One link of a wafer robot's arm is an open trough with a belt drive inside, and it needs a cover so that belt dust stays away from the wafers. The trough has round ends of 27 mm outer radius, 189.6 mm apart, and walls 4 mm thick. From the centre of the root end, M2 threads in the wall's top are at (−17.7, ±17.7) and (168.6, ±25) mm. At the tip end a 42 mm hub comes up through the cover and turns. The next link sweeps 5.2 mm above the trough's rim. The cover carries no load; 40 are needed a year.

Height is scarce: cover and screw heads share 5.2 mm with the moving link above. I use 1.21 mm 5052 sheet. With M2 heads 1.6 mm high, 2.4 mm of air remains.

The outline follows the trough's outside, 243.6 × 54 mm, so the joint lies over the full width of the wall. The hub passes through a 43 mm hole, which leaves a 0.5 mm gap all round: no rubbing, and little room for dust to escape. Round it, a rim of 5.5 mm remains.

The four screw holes are 2.4 mm and sit over the middle of the wall. Only 0.8 mm of metal is left outside them. That is thin, but acceptable for a cover without load if the screws are tightened lightly.

A flat laser-cut blank needs no tool. Anodising keeps the surface from shedding particles.

The model, in FreeCAD:

```python
"""Middle arm lid."""

import math
import FreeCAD as App
import Part
from FreeCAD import Vector

CLEAR = {2: 2.4, 2.5: 2.9, 3: 3.4, 4: 4.5, 5: 5.5, 6: 7, 8: 9, 10: 11, 12: 14, 16: 18}  # clearance holes by thread
LINING = 1.21
LINK = 94.8
LINKS = {"Middle arm": (2 * LINK, 27, 27)}  # length, radius at the root and at the tip
LINK_WALL = 4
HUB_D = 42
X = Vector(1, 0, 0)
Z = Vector(0, 0, 1)


def polar(r, degrees, z=0):
    angle = math.radians(degrees)
    return Vector(r * math.cos(angle), r * math.sin(angle), z)


def drill(shape, d, depth, points, way):
    return shape.cut([Part.makeCylinder(d / 2, depth, point, way) for point in points])


def two_rounds(length, root, tip):
    """Two circles on the x axis and their tangents."""
    lean = math.degrees(math.acos((root - tip) / length))
    back = [polar(root, angle) for angle in (lean, 180, -lean)]
    front = [X * length + polar(tip, angle) for angle in (-lean, 0, lean)]
    edges = [
        Part.Arc(*back).toShape(),
        Part.makeLine(back[-1], front[0]),
        Part.Arc(*front).toShape(),
        Part.makeLine(front[-1], back[0]),
    ]
    return Part.Face(Part.Wire(edges))


def lid_screws(name, z):
    length, root, tip = LINKS[name]
    far = [polar(tip - LINK_WALL / 2, side * 90, z) + X * (length - HUB_D / 2) for side in (-1, 1)]
    return [polar(root - LINK_WALL / 2, side * 135, z) for side in (-1, 1)] + far


name = "Middle arm"

lid = two_rounds(*LINKS[name]).extrude(Z * LINING)
lid = drill(lid, CLEAR[2], LINING, lid_screws(name, 0), Z)
lid = drill(lid, HUB_D + 1, LINING, [X * LINKS[name][0]], Z)

result = lid
Part.show(result)
```
